- Guard, air ring and motor mount in one for a 230 V axial fan at the back of a machine motor.
- Datum: rear face of a steel carrier, on the fan's axis. Depths run rearward.
- Carrier: M4 threads at the corners of an upright 114 square, in a hood 151 x 146 inside that ends at 15; 45° bevels take 22 off each of its corners.
- Impeller: 130 across, blades within depth 3 to 29.
- Fan motor: 0.6 kg with its impeller. It goes in from the front; its 62 mm foot ends at 53, with four M4 threads on a 42 circle. A 5 mm cable leaves the foot sideways at 48, midway between two threads.
- Plug base: 30 square, four 2.9 tapping screws on a 22 square, centred at depth 42 and facing 60° above horizontal, to the right seen from behind. The cable enters it from below, sealed.
- A 12 mm finger must not reach the blades from behind.
- Room: 100 mm deep.
- Live parts nearby; hosed down.
- 3,000 a year.

Ring, grille, motor seat and plug pad would be many pieces in metal. One moulding in flame-retardant glass-filled polyamide replaces them and insulates too.

The wall ring is 140 mm outside with a 2.5 mm wall, which leaves 2.5 mm round the impeller. Two rings and four spokes fill the space to the hub; no gap between them reaches 10 mm, so the finger stays out.

The fan motor hangs from the hub, its screws sunk in 13 mm cups. A hollow strut, 8 mm wide inside, covers the cable from the hub to the pad. There a 7 mm hole with a 10 mm seat takes a sealing grommet.

The flat pad lies 73 mm from the axis and has 2.3 mm pilot holes for the tapping screws. Four ears, 3 mm thick, meet the carrier's threads. Everything draws along the axis except the pad's outer face, which needs one slide.

The part in FreeCAD (millimetres):

```python
"""Fan casing. z = 0 is the carrier's rear face and z points rearward; names that end in _AT, and the second numbers in GRILLE_RINGS, count from 324 mm further forward."""

import math
import FreeCAD as App
import Part
from FreeCAD import Vector

DRAFT = 1
CORE_DRAFT = 3
CLEAR = {3: 3.4, 4: 4.5, 5: 5.5}
SHEET_T = 2
CARRIER_AT = 322
FAN_SEAT_AT = 377
FAN_FOOT_D = 62
FAN_PCD = 42
FAN_CABLE_AT = 372
CASING_AT = CARRIER_AT + SHEET_T
CASING_D, CASING_WALL, CASING_RIM_AT, GUARD_AT = 140, 2.5, 368.8, 384
EAR_T, EAR_W, EAR_PITCH, CUP_D = 3, 13, 114, 13
GRILLE_RIM_R, GRILLE_RINGS, GRILLE_CAP_R, GRILLE_BAR, SPOKES = 66.5, [(58.4, 373.5), (48, 378)], 36.5, 2.2, 4
GRILLE_FOOT_AT, GRILLE_SLOPE = 361.5, 0.45
HOOD_STEP, HOOD_ARC = 0.6, 84
DUCT_W, DUCT_WALL, DUCT_END_AT = 8, 2, 380
PLUG_ANGLE, PLUG_AT = 60, 366
PAD_R, PAD_FOOT_R, PAD_W, PAD_AT, PAD_END_AT, PAD_CORNER, PAD_T = 73, 65, 48.5, 341.3, 383.5, 5, 3
PAD_HOLE_D, PAD_SEAT_D, PAD_SEAT_L, PAD_RECESS, PAD_RECESS_AT = 7, 10, 1.5, (23, 7, 2.5), 361.5
PLUG_PITCH = 22
PLUG_PILOT_D = 2.3

ORIGIN, X, Y, Z = Vector(0, 0, 0), Vector(1, 0, 0), Vector(0, 1, 0), Vector(0, 0, 1)


def polar(radius, angle):
    return radius * math.cos(math.radians(angle)), radius * math.sin(math.radians(angle))


def with_neighbours(points):
    """Each corner between the one before it and the one after it."""
    return zip([points[-1], *points[:-1]], points, [*points[1:], points[0]])


def direction(start, end):
    return Vector(end[0] - start[0], end[1] - start[1], 0).normalize()


def outline(points):
    """A closed wire through corners (x, y) or (x, y, radius)."""
    corners = []
    for before, point, after in with_neighbours(points):
        corner = Vector(point[0], point[1], 0)
        if len(point) > 2:
            radius = point[2]
            u, v = direction(point, before), direction(point, after)
            half = u.getAngle(v) / 2
            run = radius / math.tan(half)
            middle = corner + (u + v).normalize() * (radius / math.sin(half) - radius)
            corners.append((corner + u * run, middle, corner + v * run))
        else:
            corners.append((corner,))
    edges = []
    for corner, following in zip(corners, [*corners[1:], corners[0]]):
        if len(corner) == 3:
            edges.append(Part.Arc(*corner).toShape())
        edges.append(Part.LineSegment(corner[-1], following[0]).toShape())
    return Part.Wire(edges)


def half_section(*points):
    """A face of (radius, z) corners, to revolve about z."""
    return Part.Face(outline(points)).rotated(ORIGIN, X, 90)


def rectangle(x, length, width, *radius):
    """The corners of a rectangle centred on (x, 0)."""
    a, b = length / 2, width / 2
    return [(x - a, -b, *radius), (x + a, -b, *radius), (x + a, b, *radius), (x - a, b, *radius)]


def tapered(points, height, taper):
    """A solid on anticlockwise corners that narrows along its height; a negative height goes down."""
    inset = abs(height) * math.tan(math.radians(taper))
    end = []
    for before, point, after in with_neighbours(points):
        a, b = direction(before, point), direction(point, after)
        shift = Vector(-a.y - b.y, a.x + b.x, 0) * (inset / (1 + a.dot(b)))
        end.append((point[0] + shift.x, point[1] + shift.y, *[r - inset for r in point[2:]]))
    return Part.makeLoft([outline(points), outline(end).translated(Z * height)], True, True)


FAN_HOLES = [polar(FAN_PCD / 2, a) for a in range(45, 360, 90)]


def grille_foot(radius):
    """The cone on which the grille's bars stand."""
    return GRILLE_FOOT_AT - CASING_AT + (GRILLE_RIM_R - radius) * GRILLE_SLOPE


def casing_room():
    inner, cap, top = CASING_D / 2 - CASING_WALL, GRILLE_CAP_R - CASING_WALL, GUARD_AT - CASING_AT - CASING_WALL
    return [(0, 0), (inner + 0.3, 0), (inner - 0.2, grille_foot(inner - 0.2)), (cap, grille_foot(cap)), (cap - 0.3, top), (0, top)]


def pad_place(radius, z):
    """On the plug's pad: x across it, y rearward."""
    return App.Placement(Vector(radius, 0, z), App.Rotation(Vector(1, 1, 1), 120))


def pad_relief():
    """The room under the pad: open over the grille but for a rib under each pair of screws, and cored forward along both edges."""
    top, rim, roof, side = GUARD_AT - CASING_AT + 1, CASING_RIM_AT - CASING_AT, PAD_R - PAD_T, PAD_W / 2 - CASING_WALL
    rib, foot = PLUG_PITCH / 2, PAD_FOOT_R + 0.4
    half = [(PAD_FOOT_R - 3, PAD_W), (foot, PAD_W), (foot, side), (roof + 0.3, side), (roof + 0.3, rib + 2.4), (roof - 3.5, rib + 2.4), (roof - 3.5, rib - 2.4), (roof + 0.3, rib - 2.4)]
    relief = [tapered([*[(x, -y) for x, y in half], *reversed(half)], rim - top, 0.6).translated(Z * top)]
    edge = [(roof + 0.1, side - 0.2), (roof - 4, side - 0.2), (roof - 2.2, rib + 2.7), (roof + 0.1, rib + 2.7)]
    for way in (1, -1):
        corners = [(x, way * y) for x, y in edge][::way]
        relief.append(tapered(corners, PAD_AT + PAD_CORNER - CASING_RIM_AT, 0.6).translated(Z * rim))
    return relief


PLUG_HOLES = [(y, PLUG_AT - CASING_AT + z) for y in (-PLUG_PITCH / 2, PLUG_PITCH / 2) for z in (-PLUG_PITCH / 2, PLUG_PITCH / 2)]


def duct(wall, start, end):
    """The hollow strut that covers the fan's cable from the hub to the pad, or with no wall its channel."""
    foot = GRILLE_FOOT_AT - CASING_AT - 1
    section = rectangle((start + end) / 2, end - start, DUCT_W + 2 * wall)
    return tapered(section, DUCT_END_AT - CASING_AT - DUCT_WALL + wall - foot, DRAFT).translated(Z * foot)


def duct_channel():
    return duct(0, FAN_FOOT_D / 2, CASING_D / 2 - CASING_WALL - 0.4)


def screw_cups():
    """The sunk seats and holes of the fan motor's four screws."""
    seat, top = FAN_SEAT_AT - CASING_AT, GUARD_AT - CASING_AT
    cups = []
    for x, y in FAN_HOLES:
        cups.append(Part.makeCone(CUP_D / 2, CUP_D / 2 + 0.15, top - seat - CASING_WALL, Vector(x, y, seat + CASING_WALL)))
        cups.append(Part.makeCone(CLEAR[4] / 2, CLEAR[4] / 2 + 0.05, CASING_WALL, Vector(x, y, seat)))
    return cups


def make_ear():
    """An ear on +x with its screw hole."""
    reach = EAR_PITCH / math.sqrt(2)
    sections = []
    for half, z in ((EAR_W / 2, EAR_T), (EAR_W / 2 - EAR_T * math.tan(math.radians(DRAFT)), 0)):
        a, b = Vector(0.8 * reach, -half, z), Vector(reach, -half, z)
        c, d = Vector(reach, half, z), Vector(0.8 * reach, half, z)
        sections.append(Part.Wire([
            Part.LineSegment(a, b).toShape(),
            Part.Arc(b, Vector(reach + half, 0, z), c).toShape(),
            Part.LineSegment(c, d).toShape(),
            Part.LineSegment(d, a).toShape(),
        ]))
    hole = Part.makeCone(CLEAR[4] / 2 + 0.05, CLEAR[4] / 2, EAR_T, Vector(reach, 0, 0))
    return Part.makeLoft(sections, True, True).cut(hole)


def make_fan_casing():
    """The fan's wall ring, grille, motor seat and the plug's pad in one moulding; the pad faces +x."""
    outer, rim, top = CASING_D / 2, CASING_RIM_AT - CASING_AT, GUARD_AT - CASING_AT
    casing = half_section((0, 0), (outer + 0.2, 0), (outer + 0.3, EAR_T), (outer - 0.3, rim, 1.5), (GRILLE_RIM_R + 0.2, rim), (GRILLE_RIM_R, grille_foot(GRILLE_RIM_R) - 1), (0, grille_foot(GRILLE_RIM_R) - 1)).revolve(ORIGIN, Z, 360)
    parts = []
    for radius, end in GRILLE_RINGS:
        parts.append(half_section((radius + 0.1, rim - 6), (radius - 0.1, end - CASING_AT, 0.6), (radius - GRILLE_BAR + 0.1, end - CASING_AT, 0.6), (radius - GRILLE_BAR - 0.1, rim - 6)).revolve(ORIGIN, Z, 360))
    parts.append(half_section((0, rim - 6), (GRILLE_CAP_R + 0.3, rim - 6), (GRILLE_CAP_R - 0.1, top, 1.5), (0, top)).revolve(ORIGIN, Z, 360))
    # The hub's wall steps out toward the plug
    hood = half_section((GRILLE_CAP_R - 2, rim - 6), (GRILLE_CAP_R + HOOD_STEP + 0.3, rim - 6), (GRILLE_CAP_R + HOOD_STEP - 0.1, top, 0.5), (GRILLE_CAP_R - 2, top))
    parts.append(hood.rotated(ORIGIN, Z, -HOOD_ARC / 2).revolve(ORIGIN, Z, HOOD_ARC))
    spoke = tapered(rectangle(outer / 2 + 15, outer - 33.6, GRILLE_BAR + 0.8), top - rim + 8, DRAFT).translated(Z * (rim - 8))
    above = half_section((outer - 1.5, rim), (outer, rim), (outer, top), (GRILLE_CAP_R - 5, top), (GRILLE_CAP_R - 5, top - 0.5), (GRILLE_CAP_R + 0.5, top - 0.5))
    spoke = spoke.cut(above.translated(Y * -5).extrude(Y * 10))
    for i in range(SPOKES):
        parts.append(spoke.rotated(ORIGIN, Z, i * 360 / SPOKES - PLUG_ANGLE))
    # Four ears that are screwed to the carrier
    ear = make_ear()
    for angle in range(45, 360, 90):
        parts.append(ear.rotated(ORIGIN, Z, angle - PLUG_ANGLE))
    # The pad, relieved where it overhangs the grille
    pad = tapered(rectangle(0, PAD_W + 0.3, PAD_END_AT - PAD_AT + 0.3, PAD_CORNER), PAD_R - PAD_FOOT_R, DRAFT)
    pad.Placement = pad_place(PAD_FOOT_R, (PAD_AT + PAD_END_AT) / 2 - CASING_AT)
    pad = pad.makeFillet(1, [e for e in pad.Edges if e.CenterOfMass.x > PAD_R - 0.01])
    parts.append(pad)
    casing = casing.multiFuse(parts).removeSplitter()
    for relief in pad_relief():
        casing = casing.cut(relief)
    casing = casing.fuse(duct(DUCT_WALL, GRILLE_CAP_R - 1.5, PAD_R - 2)).removeSplitter()
    casing = casing.cut(half_section(*casing_room()).revolve(ORIGIN, Z, 360))
    casing = casing.cut(duct_channel())
    # The motor's seat, and the seat of its cable's seal
    seats = [Part.makeCone(CUP_D / 2 + 2, CUP_D / 2 + 2.2, GUARD_AT - FAN_SEAT_AT - 1, Vector(x, y, FAN_SEAT_AT - CASING_AT)) for x, y in FAN_HOLES]
    casing = casing.multiFuse(seats).removeSplitter()
    casing = casing.cut(screw_cups())
    cable_z = FAN_CABLE_AT - CASING_AT
    casing = casing.cut(Part.makeCone(PAD_HOLE_D / 2 - 0.05, PAD_HOLE_D / 2 + 0.05, PAD_R - PAD_FOOT_R, Vector(PAD_FOOT_R, 0, cable_z), X))
    casing = casing.cut(Part.makeCone(PAD_SEAT_D / 2, PAD_SEAT_D / 2 + 0.05, PAD_SEAT_L, Vector(PAD_R - PAD_SEAT_L, 0, cable_z), X))
    recess = tapered(rectangle(0, *PAD_RECESS[:2], 2), -PAD_RECESS[2], CORE_DRAFT)
    recess.Placement = pad_place(PAD_R, PAD_RECESS_AT - CASING_AT)
    casing = casing.cut(recess)
    casing = casing.cut([Part.makeCylinder(PLUG_PILOT_D / 2, PAD_R - PAD_FOOT_R, Vector(PAD_FOOT_R, y, z), X) for y, z in PLUG_HOLES])
    return casing.removeSplitter()


result = make_fan_casing()
Part.show(result)
```
